Two slide-in power supplies of 1.8 kg stand side by side on a shelf in a rack switch. This part fills the gap between their bays, guides both and holds one front screw of each.

Datum: x from the left bay's edge, y back from the rear of the supplies' faceplates, z up from the shelf.

- The right bay begins at x = 26.8 mm. Each supply body runs 0.4 mm inside its bay.
- The top cover's underside is at z = 43.8.
- Captive M3 screws arrive at x = 7.1 and 19.7, z = 20; the faceplates stop at y = 0.
- The cover has countersunk M3 holes at x = 9.4, y = 7 and 33.8 to 333.8 in steps of 50.
- The shelf has them at x = 9.4, y = 51.8, 171.8 and 291.8.
- A frame stands at y = 352.8.
- Indoor air, 0 to 40 °C; 2,000 a year.

One piece has to guide two supplies, so I fold a channel as wide as the gap, 26.8 mm. Its web guides the left supply. Its open side faces the right one, where the lower flange turns up into a lip about 12.6 mm high whose outer face lies on the right bay's edge. Two separate walls would do the same with one more piece to punch and fit.

The channel is 43.8 mm high and fills the space from shelf to cover, so the screws clamp it without bending either. It is punched and folded from 1.21 mm galvanised steel, which needs no further coating indoors.

The flanges carry drawn M3 collars, eight above and three below. Each gives 2.3 mm of thread, nearly twice the sheet, without loose nuts.

At the front the web folds across into a tab 24 mm high. Its face is the stop for both faceplates, and two 4.2 mm holes take clinch nuts for the captive screws.

CAD program (CadQuery, mm):

```python
"""Middle bay wall.

x is the brief's. y = 0 is the front of the case, 8.21 mm before the rear of the
faceplates; z = 0 is the wall's mid-height, 21.89 mm above the shelf.
"""

import cadquery as cq

HEIGHT = 216
T, BEND_R = 1.21, 1.2                        # 18 gauge steel throughout
BEND, HALF_T = T + BEND_R, T / 2
ROOF = HEIGHT - T
FACE_Y = 7
SEAT_Y = FACE_Y + T
MID_X = -15                                  # middle of the card cage
M3 = 3
COLLAR_H = 1.1
CLINCH = {3: (4.2, 6.3, 1.5), 4: (5.4, 7.9, 2), 5: (6.4, 8.7, 2)}   # hole, body, height
CARD_H = 38.8
SUPERVISOR_H = 44
CARD_GAP = 1.2
SLOT_Z = [4.6 + (CARD_H + CARD_GAP) * i for i in range(4)]
THUMB_IN = 6
SHELF_Z, SHELF_END = SLOT_Z[3] + SUPERVISOR_H + CARD_GAP, 348.5
SUPPLY_W = 165
SUPPLY_H = 40
SUPPLY_BODY = 138
SUPPLY_X, SUPPLY_Z = (MID_X - 82.8, MID_X + 82.8), SHELF_Z + T + SUPPLY_H / 2
SUPPLY_THUMB_X = SUPPLY_W / 2 - THUMB_IN
BAY_HALF = SUPPLY_BODY / 2 + 0.4
BAY_LIP = 12

BAY_WALL_X = (SUPPLY_X[0] - BAY_HALF, SUPPLY_X[0] + BAY_HALF, SUPPLY_X[1] + BAY_HALF)
BAY_ROW, BAY_FOOT_Y = 9.4, (60, 180, 300)
MIDDLE_ROW_Y = [15.2] + [42 + 50 * i for i in range(7)]
BAY_Z = SHELF_Z + T + (ROOF - SHELF_Z - T) / 2


def rods(d, ys, z, height):
    """A row of upright cylinders standing at height z."""
    return (
        cq.Workplane("XY", origin=(BAY_ROW, 0, z))
        .pushPoints([(0, y) for y in ys])
        .circle(d / 2)
        .extrude(height)
    )


width, nut = SUPPLY_X[1] - BAY_HALF - BAY_WALL_X[1], SUPPLY_THUMB_X - BAY_HALF
half, front = ROOF - BAY_Z, SEAT_Y + BEND
length = SHELF_END - front
lip_top = BAY_LIP + HALF_T - half

# Channel between shelf and top; its lip guides the supply on its open side
cavity = (
    cq.Workplane("XY", origin=(T, front, 0))
    .box(width - 2 * T, length, 2 * (half - T), centered=(False, False, True))
    .edges("|Y and (<X or <Z)")
    .fillet(BEND_R)
)
mouth = cq.Workplane("XY", origin=(width - T, front, lip_top)).box(
    T, length, half - T - lip_top, centered=False
)
channel = (
    cq.Workplane("XY", origin=(0, front, 0))
    .box(width, length, 2 * half, centered=(False, False, True))
    .edges("|Y and (<X or <Z)")
    .fillet(BEND)
    .cut(cavity)
    .cut(mouth)
)

# Front tab, which takes the supplies' captive screws
tab_inside = (
    cq.Workplane("XY", origin=(T, SEAT_Y + T, 0))
    .box(width - T, 20 - SEAT_Y - T, 24, centered=(False, False, True))
    .edges("|Z and <X and <Y")
    .fillet(BEND_R)
)
tab = (
    cq.Workplane("XY", origin=(0, SEAT_Y, 0))
    .box(width, 20 - SEAT_Y, 24, centered=(False, False, True))
    .edges("|Z and <X and <Y")
    .fillet(BEND)
    .cut(tab_inside)
)

# Drawn and tapped M3 collars, in the sheet that lies under the heads
wall = (
    channel.union(tab)
    .union(rods(M3 + T, MIDDLE_ROW_Y, half - T - COLLAR_H, COLLAR_H))
    .union(rods(M3 + T, BAY_FOOT_Y, -half + T, COLLAR_H))
    .cut(rods(M3, MIDDLE_ROW_Y, half - T - COLLAR_H, T + COLLAR_H))
    .cut(rods(M3, BAY_FOOT_Y, -half, T + COLLAR_H))
)

nut_holes = (
    cq.Workplane("XZ", origin=(0, SEAT_Y, SUPPLY_Z - BAY_Z))
    .pushPoints([(nut, 0), (width - nut, 0)])
    .circle(CLINCH[3][0] / 2)
    .extrude(-T)
)

result = wall.cut(nut_holes)
```
